Where the tether meets the vehicle, this socket anchors it. The tether is 30.7 mm across and its aramid strength layer is potted in resin. It snatches with 10 kN from any side. One a year, in sea water.

Datum: the swivel's axis, with z along the tether, outward.

- Two fork plates, 100 mm apart inside, carry the swivel in flanged bushes that take 4 mm a side. Separate 36 mm journals pass through them, each held to the socket by an M16 screw.
- Two fixed stops meet the socket's round side at z = 60, 45 mm from its centreline, after 60 degrees of swing.
- An explosive cutter screws in from the side at z = 110: M36 × 2, 20 mm long, 48 mm across its body. Its 34 mm ring blade must cross the whole tether and end on a flat anvil 17 mm past the centreline.
- A rubber bend guard pushes 60 mm over the outer end, z = 145 to 205. Its bore is 48.8 mm.

The pull must wedge the potting tighter. The bore therefore narrows from 40 mm at the inner end to 32 mm over 120 mm, and then runs on at 32 mm, which clears the tether.

I turn the body from 316 bar, with no weld in the socket, then mill the rest. The hub has flats 92 mm apart that fit between the bushes. Each flat has a 36 mm recess, 4 mm deep, so that the journal's shoulder takes the shear and the M16 screw only clamps. An M16 × 45 screw passes through the 28.5 mm journal and reaches 16.5 mm into the socket, where only 23 mm of steel stands before the cone. Each hole is therefore blind, with 18 mm of thread and a flat floor at 20 mm, which leaves 3 mm of steel. Holes 25 mm deep would break into the cone and let the resin out, and what set in them would keep the potting from wedging. I mill the floor and the thread, because a drill's point would go 4 mm deeper and break through too.

The body is 90 mm across, so its side meets the stops. The cutter's hole starts on a 50 mm spot face and ends in a flat floor 17 mm past the centreline. That floor is the anvil, with 28 mm of steel behind it. The spot face is 4 mm deep, which on the round side leaves a flat 37 mm wide and 50 mm long: the cutter's 48 mm body bears on its two ends, not all round.

The nose is 50 mm across with a 53 mm barb, which holds the guard. A side snatch at its tip bends its root by 10 kN × 60 mm / 10,200 mm³ = 59 MPa, against a yield of about 205.

CAD program (FreeCAD, mm):

```python
"""Termination. z = 0 is the hub's outer end, 35 mm outward of the swivel's axis: add 35 to a z here for the brief's. It swings on two trunnions, and a barb on its nose holds the bend restrictor. The tether's aramid is spread and potted in the cone; the resin is left out"""

import FreeCAD as App
import Part
from FreeCAD import Vector

NX, NY = Vector(-1, 0, 0), Vector(0, -1, 0)
SIDES = (-1, 1)
PITCH = {4: 0.7, 5: 0.8, 6: 1, 8: 1.25, 10: 1.5, 12: 1.75, 16: 2, 20: 2.5}
BOOM_BOX = 100
BOOM_PIN = 36
SWIVEL_PILOT = 4
TERMINATION = (90, 110, 60)
CUTTER = (36, 2, 20)


def hole(at, along, d, depth):
    return Part.makeCylinder(d / 2, depth + 1, at - along, along)


def tapped(at, along, m, thread, depth=None, pitch=None):
    """A tapped hole: blind, with three pitches of core hole under the thread, unless its depth is given."""
    pitch = pitch or PITCH[m]
    core = round(m - pitch + 0.001, 1)
    return [hole(at, along, core, depth or thread + 3 * pitch), hole(at, along, m, thread)]


def spin(profile):
    """Revolves (radius, z) points about z."""
    points = [Vector(r, 0, z) for r, z in profile]
    face = Part.Face(Part.makePolygon(points + points[:1]))
    return face.revolve(Vector(0, 0, 0), Vector(0, 0, 1), 360)


def slab(x, y, z):
    """A block between (from, to) pairs."""
    return Part.makeBox(*(abs(b - a) for a, b in (x, y, z)), Vector(min(x), min(y), min(z)))


BOOM_FORK = BOOM_BOX + 8
TERM_D, TERM_LONG, TERM_NOSE = TERMINATION
BUSH_ROOM = (BOOM_FORK - BOOM_BOX) / 2
TERM_HUB, TERM_HUB_LONG, TERM_FLAT, TERM_BARB = 110, 70, BOOM_BOX / 2 - BUSH_ROOM, TERM_LONG + TERM_NOSE - 12
TERMINATION_PROFILE = [(20, -TERM_HUB_LONG), (TERM_HUB / 2 - 2, -TERM_HUB_LONG), (TERM_HUB / 2, 2 - TERM_HUB_LONG), (TERM_HUB / 2, 0), (TERM_D / 2, 0), (TERM_D / 2, TERM_LONG - 2), (TERM_D / 2 - 2, TERM_LONG), (25, TERM_LONG),
                       (25, TERM_BARB), (26.5, TERM_BARB), (26.5, TERM_BARB + 2), (23, TERM_LONG + TERM_NOSE), (16, TERM_LONG + TERM_NOSE), (16, 50)]
CUTTER_FLAT_DEPTH, CUTTER_ANVIL = 4, 17
CUTTER_FLAT = hole(Vector(TERM_D / 2, 0, 75), NX, 50, CUTTER_FLAT_DEPTH)
CUTTER_SEAT = Vector(TERM_D / 2 - CUTTER_FLAT_DEPTH, 0, 75)
CUTTER_WAY = tapped(CUTTER_SEAT, NX, CUTTER[0], CUTTER[2] + 3, CUTTER_SEAT.x + CUTTER_ANVIL, CUTTER[1])  # it crosses the whole tether, and its flat floor is the anvil
TRUNNION_SEATS = [hole(Vector(0, s * TERM_FLAT, -TERM_HUB_LONG / 2), NY * s, BOOM_PIN, SWIVEL_PILOT) for s in SIDES]
TRUNNION_THREADS = []  # blind, with milled flat floors: 3 of steel is left before the cone
for s in SIDES:
    TRUNNION_THREADS += tapped(Vector(0, s * (TERM_FLAT - SWIVEL_PILOT), -TERM_HUB_LONG / 2), NY * s, 16, 18, 20)

socket = spin(TERMINATION_PROFILE)
for s in SIDES:
    socket = socket.cut(slab((-TERM_HUB, TERM_HUB), (s * TERM_FLAT, s * TERM_HUB), (-TERM_HUB_LONG, 0)))
for bore in [*TRUNNION_SEATS, *TRUNNION_THREADS, CUTTER_FLAT, *CUTTER_WAY]:
    socket = socket.cut(bore)

result = socket.removeSplitter()
Part.show(result)
```
